An indexing conveyor guides its carriages on a track with straight sides. This part is half of one side.

- Datum: the middle of the part, on its mounting face.
- Length 560.55 mm. One end butts against its twin and the other against a curved rail; both joints must be adjustable until flush.
- Rollers of 25 mm diameter, 14 mm high, run on both sides. Their axes stand 23.5 mm from the centreline. Their 70 degree V-grooves are centred 9.5 mm above the mounting face, with the groove bottom 13 mm from the centreline.
- The base has M5 threads on the centreline every 85 mm, from -255 to +255 mm, and a 3 mm grease outlet at +212.5 mm. Grease must reach both running faces.
- When a hand pushes on a carriage's outermost end, up to 800 N down on one running face and 550 N up on the other.
- Carriages pass 21 mm above the mounting face.
- Indoors, two shifts. 240 a year.

Rollers run on the same two lines all day, so the edges must be hard and true while the rest stays easy to drill. I choose 100Cr6, milled from flat bar with stock on the Vs, which are then induction hardened and ground.

The head is 25 mm wide. That cuts each V 0.5 mm short of its theoretical point, so the rollers bear on the flanks and not in the groove's bottom. Below the head the foot narrows to 15 mm. The rollers' rims come within 11 mm of the centreline, which leaves them 3.5 mm.

The seven screw holes are 5.8 mm for M5. The rail can shift 0.4 mm any way, enough to close and line up its joints. The heads sink 0.5 mm below the 12.5 mm top.

Grease rises through a 3 mm blind hole to a 1.5 mm cross hole at the height of the Vs. It comes out at both crests, where the passing rollers pick it up.

The part in build123d (millimetres):

```python
"""Straight rail. The four lengths are ground as a matched set. Each is clamped flush with its neighbours across the Vs before it is screwed tight."""

from math import radians, tan
from build123d import *

CHAIN_PITCH = 12.7
PER_RUN = 12
LINKS_PER_CARRIAGE = 8
PITCH = LINKS_PER_CARRIAGE * CHAIN_PITCH
STRAIGHT = (PER_RUN - 1) * PITCH
END_X = STRAIGHT / 2
COUNTERBORE = {4: 8, 5: 9.5, 6: 11}
RAIL_W, RAIL_H, RAIL_HEAD, RAIL_FOOT, ROOT_R = 25, 12.5, 6, 15, 0.5
V_ANGLE, V_APEX = 70, 13
V_Z = RAIL_H - RAIL_HEAD / 2
V_SLOPE = tan(radians(V_ANGLE / 2))
ARC_CUT = 1.75  # both arcs are halves of one ring; the straights make up what the cut takes from each end
RAIL_L = END_X + ARC_CUT  # each straight is two butted lengths, which fit the mill and the blacking bath
RAIL_SCREW_SEAT, RAIL_HOLE = 7, 5.8  # ISO 273 coarse: each rail shifts 0.4 any way on its screws, to close and line up its joints
RAIL_SCREW_PITCH, RAIL_SCREW_COUNT = 85, 7
RAIL_SCREW_X = [(k - (RAIL_SCREW_COUNT - 1) / 2) * RAIL_SCREW_PITCH for k in range(RAIL_SCREW_COUNT)]
GREASE_X, GREASE_WAY, GREASE_WAY_H, BLEED_D = 2.5 * RAIL_SCREW_PITCH, 3, 10.5, 1.5  # grease is fed through each straight to both Vs
UP = (Align.CENTER, Align.CENTER, Align.MIN)


def rail_outline():
    """Across the rail and up: the foot, and the head with a V on each side."""
    land, flat = (V_APEX - RAIL_W / 2) * V_SLOPE, V_APEX - RAIL_HEAD / 2 / V_SLOPE
    under = RAIL_H - RAIL_HEAD
    side = [(RAIL_FOOT / 2, 0), (RAIL_FOOT / 2, under), (flat, under), (RAIL_W / 2, V_Z - land), (RAIL_W / 2, V_Z + land), (flat, RAIL_H)]
    with BuildSketch(mode=Mode.PRIVATE) as outline:
        Polygon(*side, *[(-u, z) for u, z in reversed(side)], align=None)
        fillet(outline.vertices().sort_by_distance((0, under))[:2], ROOT_R)
    return outline.sketch


with BuildPart() as part:
    extrude(Plane.YZ * rail_outline(), RAIL_L / 2, both=True)
    with Locations(*[(x, 0, RAIL_H) for x in RAIL_SCREW_X]):
        CounterBoreHole(RAIL_HOLE / 2, COUNTERBORE[5] / 2, RAIL_H - RAIL_SCREW_SEAT)
    with Locations((GREASE_X, 0)):
        Cylinder(GREASE_WAY / 2, GREASE_WAY_H, align=UP, mode=Mode.SUBTRACT)
    with Locations(Pos(GREASE_X, 0, V_Z) * Rot(90, 0, 0)):  # the rollers pick the grease up here and carry it round
        Hole(BLEED_D / 2)

result = part.part
```
